In a hand-held ricer, this vessel holds the boiled potato while a plunger presses it through a strainer. Heights are from the upper edge of the ring that carries it.

- Ring: flat upper edge, 93.6 mm inside and 98.2 mm outside diameter. Its inside narrows to 85.8 mm at 26 mm below. The vessel must lift out upward by hand and must not wedge.
- Strainer: a loose disc, 82.6 mm across, 1.2 mm thick, flat over 76 mm, with its edge turned up at 3.6 mm radius. Its underside lies 56.4 mm below the edge, and its holes lie within a 66 mm circle.
- Plunger: a round plate, 82.2 mm across, which arrives tilted and must find its way in.
- Load: 920 N down on the strainer.
- At least 0.25 L above the strainer; at most 102 mm across, to clear the lever's hinge beside the ring.
- Dishwasher use, 100,000 a year.

Plate and strainer set the bore: 83.5 mm leaves 0.64 mm round the level plate and 0.4 mm round the disc on its way down. Once seated, the disc's edge lies in the floor's corner, with 0.25 mm round it. The wall is straight for the first 46 mm from the underside, then flares on a 23 mm radius to 37 degrees, to catch a tilted plate. To the brim it holds 0.33 L.

Soft 304 sheet, 0.76 mm thick, suits two draws from a blank about twice the cup's diameter. The flange is then curled into a closed bead, 3.9 mm thick and 100 mm across. Its lowest circle rests on the ring's flat edge while the wall stays clear, so the load seats the cup without wedging it.

The floor is pierced to 70 mm. That clears all the holes and still leaves the disc 6.1 mm of overlap when it is pushed to one side. The floor's corner has a 3.2 mm radius inside, a little tighter than the disc's edge, so the disc can lie flat.

The model, in OpenSCAD:

```openscad
// Cup. Its axis is Z, and z = 0 is its underside, 57.2 mm below the ring's upper edge.

$fn = 180;

CUP_R = 42.5;
CUP_CORNER = 4;
FLARE_Z = 46; // the bore is straight up to the flare
FLARE_R = 23;
FLARE_ANGLE = 37;
CURL_R = 1.2; // inside the rolled rim
CURL_ANGLE = 300;
CUP_T = 0.76; // the wall, and the opening in the floor
OPENING_D = 70;

flange = 0;

// The point at an angle on a circle.
function polar(center, radius, angle) = center + radius * [cos(angle), sin(angle)];

// The points of an arc, without its first.
function arc(center, radius, from, to) =
    let (steps = ceil(abs(to - from) / 360 * $fn))
    [for (i = [1:steps]) polar(center, radius, from + (to - from) * i / steps)];

// The cup's outside, or with an inset its inside, from the opening round the rolled rim; or as drawn, with a flat flange.
function cup_wall(inset, flange = 0) =
    let (
        corner = [CUP_R - CUP_CORNER, CUP_CORNER],
        flare = [CUP_R + FLARE_R, FLARE_Z],
        start = 180 - FLARE_ANGLE, // where the flare runs into the curl
        curl = polar(flare, FLARE_R - CURL_R, start),
        turn = flange > 0 ? 90 - FLARE_ANGLE : CURL_ANGLE,
        corner_r = CUP_CORNER - inset,
        flare_r = FLARE_R + inset,
        curl_r = CURL_R + inset
    )
    [
        [OPENING_D / 2, inset],
        [CUP_R - CUP_CORNER, inset],
        each arc(corner, corner_r, -90, 0),
        [CUP_R - inset, FLARE_Z],
        each arc(flare, flare_r, 180, start),
        each arc(curl, curl_r, start, start - turn),
        if (flange > 0) polar(curl, curl_r, start - turn) + [flange, 0]
    ];

module profile() {
    outside = cup_wall(0, flange);
    inside = cup_wall(CUP_T, flange);
    polygon([
        each outside,
        for (i = [len(inside) - 1:-1:0]) inside[i]
    ]);
}

rotate_extrude() profile();
```
